- Holds the oil of a compressed-air lubricator under line pressure, and comes off by hand for service.
- All heights count down from the adapter's lower end face, against which the part is held.
- Adapter: a 70.4 mm bore above that face, to be sealed with an O-ring.
- Screwed ring: slides up from below with a 70.5 mm bore, and supports the part from beneath. Inside, its thread leaves 76.5 mm.
- Pickup tube: 6 mm thick, 8 mm off the axis, its open end 116.5 mm down. Oil must reach it freely.
- Room: down to 175 mm.
- Pressure: 20 bar for years, 25 bar in surges, 30 bar at proof. At 25 bar the seal's area gives 9.7 kN downward.
- Filling is by routine, so the oil level need not be seen.
- Mineral oil and mist, 5 to 50 °C.
- 3,000 a year, from tooling that must pay within 15,000 sets.

Years under pressure in warm oil mist rule out a clear plastic bowl: with a 3 mm wall it would carry 2.0 × 31.75/3 = 21 MPa all the time. As nobody needs to see the level, I use aluminium A380. At proof the same wall sees 3.0 × 31.75/3 = 32 MPa.

Pressure die casting suits the thin, even wall and the yearly number. Inside and outside taper by 0.75°, so the core draws upward and the wall stays close to 3 mm. The bottom is domed, which carries pressure with little bending. It lies 128 mm down, leaving about 6.5 mm under the pickup tube.

The body is 69.5 mm wide at the top, so the ring slips over it. A flange 75 mm wide and 3 mm thick rests on the ring; its root shears at 9,700/(π × 69.5 × 3) = 15 MPa.

Above the flange an 8 mm spigot, 70.2 mm wide, enters the adapter. Its turned groove, 67 mm at the root, squeezes a 2 mm O-ring by 15%, light enough to pull off by hand.

CAD program (CadQuery, mm):

```python
"""Oil bowl."""

from math import radians, tan
import cadquery as cq

SERVICE_SQUEEZE = 0.15


class Ring:
    """An O-ring and the room that it takes."""
    def __init__(self, bore, cord, squeeze):
        self.bore, self.cord, self.squeeze = bore, cord, squeeze

    gland = property(lambda s: s.bore + 2 * (1 - s.squeeze) * s.cord)
    width = property(lambda s: 1.5 * s.cord)


DRAFT = 0.75
BOWL_D = 69.5
OIL_BOWL_H = 128
BOWL_WALL = 3
BOWL_FLANGE_D, BOWL_FLANGE_T, BOWL_SPIGOT_H, BOWL_RING, BOWL_RING_Z = 75, 3, 8, Ring(67, 2, SERVICE_SQUEEZE), 2


def lean(height, angle=DRAFT):
    return abs(height) * tan(radians(angle))


def turned(*points):
    """A solid about z from its half section (r, z); a third number rounds that corner."""
    outline = [p[:2] for p in points]
    half = cq.Sketch().polygon([*outline, outline[0]])
    for r, z, radius in (p for p in points if len(p) == 3):
        half = half.reset().vertices(cq.selectors.NearestToPointSelector((r, z, 0))).fillet(radius)
    return cq.Workplane("XZ").placeSketch(half.reset()).revolve(360, (0, 0, 0), (0, 1, 0))


def cored(outline):
    """The solid between an outline and the axis."""
    return turned((0, outline[0][1]), *outline, (0, outline[-1][1]))


def groove(root, z, width):
    return cq.Workplane("XY", origin=(0, 0, z)).circle(root / 2 + 6).circle(root / 2).extrude(width)


SPIGOT_R = BOWL_RING.gland / 2 - 0.1
BOWL_RIM = [(SPIGOT_R - 0.4, BOWL_SPIGOT_H), (SPIGOT_R, BOWL_SPIGOT_H - 1), (SPIGOT_R, 0), (BOWL_FLANGE_D / 2, 0), (BOWL_FLANGE_D / 2, -BOWL_FLANGE_T)]
BOWL_GROOVE = (BOWL_RING.bore, BOWL_RING_Z, BOWL_RING.width)


def bowl_casting(height):
    inside, end = BOWL_D / 2 - BOWL_WALL, BOWL_D / 2 - lean(height - BOWL_D / 2) - 0.2
    body = cored([*BOWL_RIM, (BOWL_D / 2, -BOWL_FLANGE_T, 0.5), (BOWL_D / 2 - lean(height - BOWL_FLANGE_T), -height, end)])
    cavity = cored([(inside + lean(BOWL_SPIGOT_H + BOWL_FLANGE_T), BOWL_SPIGOT_H),
                    (inside - lean(height - BOWL_WALL - BOWL_FLANGE_T), BOWL_WALL - height, end - BOWL_WALL)])
    return body.cut(cavity)


result = bowl_casting(OIL_BOWL_H).cut(groove(*BOWL_GROOVE))
```
